- Job: draws a centrifuge rotor onto the motor's tapered shaft, and pushes it off again when loosened. It stays in the rotor's hub.
- Datum: a shoulder inside the stainless 303 hub. Below it the bore is 14 mm, chamfered to 14.6 mm; above it 18 mm.
- Motor stud: M8 × 1.25, its tip 8 mm below the shoulder, threaded for 10 mm. The shaft's cone ends 20 mm below the shoulder.
- Snap ring: 1.6 mm round wire in the 18 mm bore, centred 6.5 mm above the shoulder. The nut pushes against it when loosened.
- The hub's mouth is 9.5 mm above the shoulder.
- A 5 mm hex key comes from above, 5 N m at most.
- At least 5 mm of thread must stay in mesh while pushing off.
- Steam at 121 °C; 1,500 a year.

At 5 N m the nut pulls about 5 / (0.2 × 0.008) = 3.1 kN, again and again, against a 303 shoulder. It is made of 17-4PH, harder than the hub, and is turned, tapped, broached and passivated.

A 13.7 mm shank reaches 17 mm below the shoulder, so the stud enters 9 mm. The thread is 14 mm deep and the drilling 16 mm, which leaves a spare turn and room for the tap's lead.

The 17.7 mm collar bears on about 62 mm², or 50 MPa. Being 3 mm thick, it can rise 3.1 mm before it meets the ring, and 5.9 mm of thread is then still in mesh. A 0.6 mm chamfer on its upper edge wedges the wire outward into its groove while the nut pushes.

The 11 mm head passes inside the ring. Its 5.05 mm hexagon follows a 5.1 mm pilot hole right through, so the broach cuts only the corners and the chips fall out. A pilot that stopped inside the tapped bore would leave the broach 6.2 mm of solid steel at the top.

The part in build123d (millimetres):

```python
"""Rotor nut, head up. The hub's shoulder is at z = 42, so z = 0 lies 42 mm below it."""

from math import radians, tan
from build123d import *

BREAK = 0.3
CONE_D, CONE_L, CONE_TAPER = 18, 20, 1 / 5  # seat for the motor shaft
NUT_SEAT_Z = 42
NUT_TOP, NUT_HEAD_D = 47.5, 11
KEY_AF, KEY_PILOT = 5.05, 5.1  # 5 mm hex key
NUT_COLLAR_D, NUT_COLLAR_T, NUT_FOOT, NUT_PLAY = 17.7, 3, 25, 0.3
NUT_WEDGE = 0.6  # chamfer that keeps the snap ring in its groove while the nut jacks the rotor off
STUD_D, STUD_P, STUD_ENGAGED, STUD_DRILL = 8, 1.25, 9, 6.8  # M8 stud of the motor shaft
TAP_DEPTH = STUD_ENGAGED + 4 * STUD_P  # one spare turn, and three for the tap's lead
DRILL_DEPTH = TAP_DEPTH + 2
SHAFT_BORE = CONE_D - CONE_L * CONE_TAPER


def slope(degrees):
    return tan(radians(degrees))


NUT_LOWER = [
    ((SHAFT_BORE - NUT_PLAY) / 2 - 0.5, NUT_FOOT),
    ((SHAFT_BORE - NUT_PLAY) / 2, NUT_FOOT + 0.5),
    ((SHAFT_BORE - NUT_PLAY) / 2, NUT_SEAT_Z),
    (NUT_COLLAR_D / 2 - BREAK, NUT_SEAT_Z),
    (NUT_COLLAR_D / 2, NUT_SEAT_Z + BREAK),
]
NUT_UPPER = [
    (NUT_HEAD_D / 2 - 0.5, NUT_TOP),
    (NUT_HEAD_D / 2, NUT_TOP - 0.5),
    (NUT_HEAD_D / 2, NUT_SEAT_Z + NUT_COLLAR_T, 0.5),
    (NUT_COLLAR_D / 2 - NUT_WEDGE, NUT_SEAT_Z + NUT_COLLAR_T),
    (NUT_COLLAR_D / 2, NUT_SEAT_Z + NUT_COLLAR_T - NUT_WEDGE),
]


def section(*corners):
    """Half section of a turned shape."""
    with BuildSketch(Plane.XZ) as half:
        Polygon(*[corner[:2] for corner in corners], align=None)
        for r, z, *rounding in corners:
            if rounding:
                fillet(half.vertices().sort_by_distance((r, z, 0))[0], rounding[0])
    return half.sketch.faces()[0]


def core(corners):
    """Half section of all that lies between a profile and the axis."""
    return section((0, corners[0][1]), *corners, (0, corners[-1][1]))


point = DRILL_DEPTH + (STUD_DRILL - KEY_PILOT) / 2 / slope(70)
tapped = [(STUD_D / 2 + BREAK, 0), (STUD_D / 2, BREAK), (STUD_D / 2, TAP_DEPTH),
          (STUD_DRILL / 2, TAP_DEPTH), (STUD_DRILL / 2, DRILL_DEPTH), (KEY_PILOT / 2, point)]
with BuildPart() as nut:
    revolve(core(NUT_LOWER + NUT_UPPER[::-1]), Axis.Z)
    revolve(core([(r, NUT_FOOT + depth) for r, depth in tapped]), Axis.Z, mode=Mode.SUBTRACT)
    with Locations((0, 0, NUT_TOP)):  # from the head's top face, so that the pilot runs right through
        Hole(KEY_PILOT / 2)
    with BuildSketch(Plane.XY.offset(NUT_TOP)):
        RegularPolygon(KEY_AF / 2, 6, major_radius=False)
    extrude(amount=NUT_FOOT - NUT_TOP, mode=Mode.SUBTRACT)

result = nut.part
```
